Ten of these tie the two side girders of a flat rail cart together and hold up the deck plate, on which cars stand.
- Yearly need: 200.
- The girders' facing sides are 1,560 mm apart. The members stand 460 apart along the cart.
- The 6 mm deck lies on top. Nothing may reach more than 130 below its underside.
- Upright plates, 8 thick, run between neighbouring members on the centreline and 500 to each side.
- A cable conduit of 22 mm outside diameter passes through all ten, 150 to one side of the centreline and 50 below the deck's underside.
- Worst load: a 10.3 kN tyre at each end, up to 130 inside the girder's face, which allows for a car 50 off its line. Assume that one member takes it alone.

Two tyres of 10.3 kN, 130 mm in from the supports, bend the member with 1.34 kN m. A 100 x 50 x 5 channel on edge has a modulus of 28.7 cm³, so it sees 47 MPa, well inside S235's 235. It also stays 30 mm above the lowest level allowed.

Stock channel needs only a saw and a drill. It is cut square to 1,560 mm and welded between the girders. Its upper flange gives the deck a seat to weld to, and its open side lets the upright plates reach the web.

The conduit needs one hole, but I drill two, 22.5 mm in diameter, at mid-height and 150 to each side of the middle. The piece is then symmetrical and can go in either way up.

The model, in OpenSCAD:

```openscad
// Cross member.

$fn = 96;

INNER_Y = 780;  // the girders reach in so far, under a car's tyres
CROSS_H = 100;
CROSS_W = 50;
CROSS_T = 5;
CONDUIT_HOLE = 22.5;
CONDUIT_Y = 150;

eps = 0.01;

// A channel along x, lying on its back.
module channel(length, height, width, wall) {
    difference() {
        translate([-length / 2, -height / 2, 0])
            cube([length, height, width]);
        translate([-length / 2 - eps, -height / 2 + wall, wall])
            cube([length + 2 * eps, height - 2 * wall, width]);
    }
}

CROSS_HOLES = [for (y = [-CONDUIT_Y, CONDUIT_Y]) [y, 0, CONDUIT_HOLE]];

module drilled_channel(length, height, width, wall, holes) {
    difference() {
        channel(length, height, width, wall);
        for (hole = holes)
            translate([hole[0], hole[1], -eps])
                cylinder(d = hole[2], h = wall + 2 * eps);
    }
}

drilled_channel(2 * INNER_Y, CROSS_H, CROSS_W, CROSS_T, CROSS_HOLES);
```
